- The face to which users bolt their tools on a 165 kg robot.
- **Tool side:** ISO 9409-1-125-6-M10. Rim 160 h8, centring bore 80 H7, six M10 threads on a 125 mm circle, and a 10 H7 pin hole on that circle, midway between two threads.
- **Robot side:** a reducer's output, 112 mm across, whose face lies 25 mm behind the tool face. It has ten M8 threads on a 62 mm circle and a 6 mm pin at radius 48.
- The reducer's fixed case, 130 mm across, ends 6 mm behind the output's face. A groove in its side is in line with the 6 mm pin at the axis's zero.
- A mark must show the axis's zero.
- **Load:** twist up to 800 N m, bending up to 1,400 N m.
- Tools change often; the surface must not flake.
- One on each of 300 robots a year.

Registers on both sides must run true to each other, so this is a turned disc. C45 gives strong threads for tools that come and go. It is blackened, which adds no thickness to the h8 and H7 fits.

The tool side follows the standard, with the 80 mm bore sunk 8 mm. That leaves a 17 mm web to the reducer. The ten M8 heads are sunk another 8 mm, flush with the recess's floor and out of the tool's way, and clamp 9 mm of steel. The screws are class 12.9; at about 27 kN each they hold 10 x 27 x 0.12 x 31 mm = 1,000 N m by friction, against 800. Bending adds 9 kN to the worst screw, well below its preload.

At the back the rim reaches 3 mm over the output and so centres on its 112 mm edge. It stays 3 mm off the fixed case. The rim is 28 mm deep there, so the M10 threads, 15 mm deep, end in solid metal. A notch in its rear edge is the zero mark.

The part in OpenSCAD (millimetres):

```openscad
// Tool flange.

$fn = 96;
eps = 0.01;

PITCH = 1.5;       // M10
CLEARANCE = 9;     // M8, ISO 273
COUNTERBORE = 15;  // M8
LEAD_IN = 0.6;

HAND = 215;
J6_CASE_X = 140;
J6_OUTPUT_D = 112;
J6_OUTPUT_Z = 50;

// Cap screws and dowel of the reducer's output
OUTPUT_BOLTS_CIRCLE = 62;
OUTPUT_BOLTS_COUNT = 10;
OUTPUT_BOLTS_GRIP = 9;
OUTPUT_DOWEL_D = 6;
OUTPUT_DOWEL_LENGTH = 16;
OUTPUT_DOWEL_X = 48;

// In the rim of a link; at the axis's zero it lines up with the groove in the reducer's case.
NOTCH = [10, 5, 6];  // length, width, depth
NOTCH_RADIUS = 2;

// ISO 9409-1-125-6-M10: rim h8, bore H7
FLANGE_D = 160;
FLANGE_BORE = 80;
FLANGE_RECESS = 8;
FLANGE_H = HAND - J6_CASE_X - J6_OUTPUT_Z;
FLANGE_BOTTOM = -FLANGE_H - 3;
CENTRE_BORE = 36;

TOOL_CIRCLE = 125;
TOOL_BOLTS_D = 10;
TOOL_BOLTS_COUNT = 6;
TOOL_BOLTS_LENGTH = 30;
TOOL_BOLTS_GRIP = 18;
TOOL_DOWEL_D = 10;
TOOL_DOWEL_LENGTH = 24;

// Even places on a circle, the first half a pitch from the x axis.
module around(d, count) {
    for (k = [0 : count - 1])
        rotate([0, 0, 360 * (k + 0.5) / count])
            translate([d / 2, 0, 0])
                children();
}

module bore(d, z0, z1) {
    translate([0, 0, z0])
        cylinder(d = d, h = z1 - z0);
}

// A blind hole down from z = 0, with the narrower end of its drill below the full diameter.
module blind_hole(d, depth, drill, drilled) {
    bore(d, -depth, eps);
    bore(drill, -drilled, -depth + eps);
}

// Outside and bore; square outer corners are chamfered.
module turned() {
    r = FLANGE_D / 2;
    recess = FLANGE_BORE / 2;
    centre = CENTRE_BORE / 2;
    seat = J6_OUTPUT_D / 2;
    c = LEAD_IN;

    rotate_extrude($fn = 288)
        polygon([
            [r - c, FLANGE_BOTTOM], [r, FLANGE_BOTTOM + c],
            [r, -c], [r - c, 0],
            [recess + c, 0], [recess, -c],
            [recess, -FLANGE_RECESS],
            [centre + c, -FLANGE_RECESS], [centre, -FLANGE_RECESS - c],
            [centre, -FLANGE_H + c], [centre + c, -FLANGE_H],
            [seat, -FLANGE_H],
            [seat, FLANGE_BOTTOM + c], [seat + c, FLANGE_BOTTOM]
        ]);
}

module tool_bolts() {
    depth = ceil(TOOL_BOLTS_LENGTH - TOOL_BOLTS_GRIP + 1.6 * PITCH);
    around(TOOL_CIRCLE, TOOL_BOLTS_COUNT)
        blind_hole(TOOL_BOLTS_D, depth, TOOL_BOLTS_D - PITCH, depth + 2.5 * PITCH);
}

module tool_dowel() {
    depth = TOOL_DOWEL_LENGTH / 2 + 1;
    translate([TOOL_CIRCLE / 2, 0, 0])
        blind_hole(TOOL_DOWEL_D, depth, TOOL_DOWEL_D - 0.2, depth + 2);
}

module output_bolts() {
    head = OUTPUT_BOLTS_GRIP - FLANGE_H;
    around(OUTPUT_BOLTS_CIRCLE, OUTPUT_BOLTS_COUNT) {
        bore(COUNTERBORE, head, -FLANGE_RECESS + eps);
        bore(CLEARANCE, -FLANGE_H - eps, head + eps);
    }
}

module output_dowel() {
    depth = OUTPUT_DOWEL_LENGTH / 2 + 1;
    translate([OUTPUT_DOWEL_X, 0, -FLANGE_H])
        mirror([0, 0, 1])
            blind_hole(OUTPUT_DOWEL_D, depth, OUTPUT_DOWEL_D - 0.2, depth + 2);
}

module zero_notch() {
    translate([FLANGE_D / 2 + 2, 0, FLANGE_BOTTOM - 1])
        linear_extrude(NOTCH[2] + 1)
            offset(r = NOTCH_RADIUS)
                square([NOTCH[0] - 2 * NOTCH_RADIUS, NOTCH[1] - 2 * NOTCH_RADIUS], center = true);
}

difference() {
    turned();
    tool_bolts();
    tool_dowel();
    output_bolts();
    output_dowel();
    zero_notch();
}
```
